- Plain bearing for the shaft of a vacuum pump that runs day and night at 1430 rpm. One sits in each of three iron plates, and all three must be the same part.
- Shaft journal: hardened steel, 24.96 mm, to run with 0.04 mm of play.
- Seat in the plate: 32 mm bore, with room for 21 mm of length.
- Load: up to 820 N, pressing the shaft to one side and down.
- Oil at about 1.7 bar comes through a 6.8 mm duct that opens into the seat 10 mm to one side of the top. In two plates it meets the middle of the bush's length; in the third it is 3.5 mm off.
- Oil temperature up to 80 °C.
- The three bores must line up after assembly.
- Quantity: 3,000 a year.

At 20 mm long, the bush carries 820 / (25 × 20) = 1.6 N/mm², at a sliding speed of π × 0.025 × 1430 / 60 = 1.9 m/s. Tin bronze with pressure oil suits that, and it turns easily from bar.

The outside is 32.05 mm, a press fit of 0.05 mm in the seat. Both ends taper by 0.4 mm over 1 mm so that the bush starts straight. Pressing closes the bore a little, so the three bores are reamed to 25 mm in line, in the assembled plates. The bush is therefore made with a bore of 24.7 mm, so that the reamer has at least 0.3 mm of the diameter to cut. With a bore of 25 mm before pressing, it would have only what the press fit closes. That is less than 0.05 mm, or under 0.025 mm a side: too little to clean up all three bores and bring them into line.

The oil duct opens beside the top and not always at mid-length. A groove round the outside, 10 mm wide and 1 mm deep, catches it in all three plates: even 3.5 mm off centre, 4.9 mm of the duct's width still opens into it. One bush therefore fits everywhere. The groove leads the oil to a 4 mm hole at the top, where the shaft doesn't press. Under the groove 2.5 mm of wall remains after reaming.

The part in OpenSCAD (millimetres):

```openscad
// Bush.

$fn = 96;

JOURNAL = 25;
BUSH_BORE = JOURNAL - 0.3;  // as made; the rest is for the reamer
BUSH_D = 32;
BUSH_L = 20;
eps = 0.01;

BUSH_R = BUSH_D / 2 + 0.025;  // pressed in, then reamed in line through the dowelled stack
BUSH_OUTSIDE = [[BUSH_R - 0.4, 0], [BUSH_R, 1], [BUSH_R, BUSH_L - 1], [BUSH_R - 0.4, BUSH_L]];
BUSH_GROOVE = [BUSH_D - 2, 5, BUSH_L - 5];  // root diameter, from, to
OIL_HOLE_D = 4;
OIL_HOLE_DEPTH = 5;

// A closed [radius, z] profile, revolved.
module turned(profile) {
    rotate_extrude() polygon(profile);
}

module make_ring(bore, outside, length) {
    linear_extrude(length) difference() {
        circle(d = outside);
        circle(d = bore);
    }
}

module groove(root, start, stop) {
    translate([0, 0, start]) make_ring(root, root + 20, stop - start);
}

module oil_hole() {
    translate([0, BUSH_D / 2 - 1 + eps, BUSH_L / 2])
        rotate([90, 0, 0])
            cylinder(d = OIL_HOLE_D, h = OIL_HOLE_DEPTH + eps);
}

module bush() {
    difference() {
        turned(concat([[BUSH_BORE / 2, 0]], BUSH_OUTSIDE, [[BUSH_BORE / 2, BUSH_L]]));
        groove(BUSH_GROOVE[0], BUSH_GROOVE[1], BUSH_GROOVE[2]);
        oil_hole();
    }
}

bush();
```
